Design the shaft of a 750 W servo motor, 20,000 a year. Distances run rearward from the machine's mounting face.

- Output: 19 h6 with its tip at -35; key 6 × 6 × 25 centred at -20.5; M6 end thread. Customers' hubs have 1.5 mm chamfers and must stop before the pilot at -3.
- Seal for a 20 mm shaft, from -2.8 to 1.2.
- Front bearing, bore 20, from 3 to 17; rear bearing, bore 15, from 80 to 91.
- Rotor pack, bore 22, from 24 to 78, pushed on from the rear.
- A fixed wall with a 14 mm hole, from 92.5 to 95.
- Encoder hub, bore 8, from 99 to 110, drawn on by an M4 screw.

The load is 340 N radial at mid-key, 98 N inward and 7.2 N m peak, at up to 4500 rpm.

The front bearing carries a bending moment of 340 N × 30.5 mm = 10.4 N m, about 13 MPa in a 20 mm section. That is low, so C45 is strong enough without hardening and the neighbours set the diameters. Only the seal's track has to be hardened, against wear.

The shaft is turned from bar and ground between centres. All steps fall away from one 25 mm collar between 17 and 24, so the front bearing goes on from one end, and the rotor pack, rear bearing and encoder hub from the other. The collar locates both the front bearing and the rotor pack, whose seat is 22.04 mm for a press fit. Reliefs at three shoulders let the grinding wheel run out.

The seal's track is 19.9 mm, so the front bearing passes over it without scratching it. At 4500 rpm it runs under the lip at 4.7 m/s, and soft C45 would wear to a groove there. The track must be induction-hardened to at least 55 HRC before it is ground. A 45° shoulder at -5.4 meets the hub's chamfer and stops it clear of the pilot. Behind the rear bearing, a 13 mm neck clears the wall by 0.5 mm all round.

On the key, 7.2 N m gives 758 N over 19 × 3 mm, or 13 MPa.

The part in CadQuery (millimetres):

```python
"""Shaft."""

from math import radians, tan
import cadquery as cq

TAPS = {2: (0.4, 1.6), 2.5: (0.45, 2.05), 3: (0.5, 2.5), 4: (0.7, 3.3), 5: (0.8, 4.2), 6: (1, 5)}  # pitch, tap drill
DRILL_POINT = 140
FRONT_BEARING = (20, 47, 14)
REAR_BEARING = (15, 35, 11)
SEAL = (20, 30, 4)
K5 = 0.01  # seats that carry an inner ring
FRONT_BEARING_Z = 3
REAR_BEARING_Z = 80
PLATE_Z = FRONT_BEARING_Z + FRONT_BEARING[2]
WAVE_Z = REAR_BEARING_Z + REAR_BEARING[2]
SHAFT_D = 18.99
SHAFT_L = 35
SHOULDER_Z = -5.4  # a hub with a chamfer of 1.5 stops here, 0.9 short of the pilot
SEAL_TRACK_D = SEAL[0] - 0.1  # within the h11 of DIN 3760; the front bearing passes over it untouched
KEY = (25, 6, 6)
KEY_Z = -20.5
KEY_SEAT = 3.5
KEYWAY_W = KEY[1] - 0.03  # P9
END_TAP_DEPTH = 12
COLLAR_D = 25
CORE_BORE = 22
PRESS = 0.04
NECK_D = 13
NECK_Z = 96
TAIL_D = 8
TAIL_Z = 110
TAIL_TAP_DEPTH = 10
RELIEF = (1.3, 0.3)  # width and depth of the grinding reliefs
STACK_Z0 = 27
ROW_L = 24
BALANCE_T = 3
ROTOR_Z0 = STACK_Z0 - BALANCE_T
ROTOR_Z1 = STACK_Z0 + 2 * ROW_L + BALANCE_T


def slope(angle):
    return tan(radians(angle))


def turned(profile):
    """The solid of an (r, z) outline turned about z."""
    return cq.Workplane("XZ").polyline(profile).close().revolve(360, (0, 0, 0), (0, 1, 0))


def drill_depth(size, depth):
    """Full-diameter depth of the drilled hole under a thread."""
    return round(depth + 1.6 * TAPS[size][0], 1)


def tapped(size, depth):
    """A blind thread that goes down from z = 0, with the drilled hole under it."""
    r, deep = TAPS[size][1] / 2, drill_depth(size, depth)
    return turned([(0, 0.5), (size / 2, 0.5), (size / 2, -depth), (r, -depth), (r, -deep), (0, -deep - r / slope(DRILL_POINT / 2))])


SHAFT_STEPS = [
    (SHAFT_D, -SHAFT_L, SHOULDER_Z),
    (SEAL_TRACK_D, SHOULDER_Z + 0.45, FRONT_BEARING_Z - 1),  # the shoulder has the 45 degrees of a hub's chamfer
    (FRONT_BEARING[0] + K5, FRONT_BEARING_Z - 0.4, PLATE_Z),
    (COLLAR_D, PLATE_Z, ROTOR_Z0),
    (CORE_BORE + PRESS, ROTOR_Z0, ROTOR_Z1),
    (REAR_BEARING[0] + 4, ROTOR_Z1, REAR_BEARING_Z),
    (REAR_BEARING[0] + K5, REAR_BEARING_Z, WAVE_Z + 0.5),
    (NECK_D, WAVE_Z + 0.5, NECK_Z),
    (TAIL_D - 0.02, NECK_Z, TAIL_Z),
]
COLLAR = 3  # the step that all others fall away from
RELIEVED = (2, 4, 6)  # the seats that have a relief at their shoulder


def shaft_profile():
    """From the tip to the tail, with a lead-in on each step."""
    points = []
    for k, (d, z0, z1) in enumerate(SHAFT_STEPS):
        r, lead = d / 2, 1 if k == 0 else 0.4
        points += [(r - lead, z0), (r, z0 + lead)] if k in (0, COLLAR) else [(r, z0)]
        points += [(r, z1 - lead), (r - lead, z1)] if k >= COLLAR else [(r, z1)]
    return points


def reliefs():
    """Root diameter, from, to."""
    steps = [(k, *SHAFT_STEPS[k]) for k in RELIEVED]
    return [(round(d - 2 * RELIEF[1], 1), *((z1 - RELIEF[0], z1) if k < COLLAR else (z0, z0 + RELIEF[0]))) for k, d, z0, z1 in steps]


shaft = turned([(0, -SHAFT_L), *shaft_profile(), (0, TAIL_Z)])
for d, z0, z1 in reliefs():
    shaft = shaft.cut(turned([(d / 2, z0), (COLLAR_D, z0), (COLLAR_D, z1), (d / 2, z1)]))

keyway = (
    cq.Workplane("ZX")
    .workplane(offset=SHAFT_D / 2 - KEY_SEAT)
    .center(KEY_Z, 0)
    .slot2D(KEY[0], KEYWAY_W)
    .extrude(KEY[2])
)
shaft = shaft.cut(keyway)

# A thread and a 60 degree centre in each end
for size, depth, end in (
    (6, END_TAP_DEPTH, cq.Location((0, 0, -SHAFT_L), (1, 0, 0), 180)),
    (4, TAIL_TAP_DEPTH, cq.Location((0, 0, TAIL_Z))),
):
    r = size / 2 + 0.4
    centre = turned([(0, 0), (r, 0), (0, -r / slope(30))])
    shaft = shaft.cut(tapped(size, depth).val().moved(end)).cut(centre.val().moved(end))

result = shaft
```
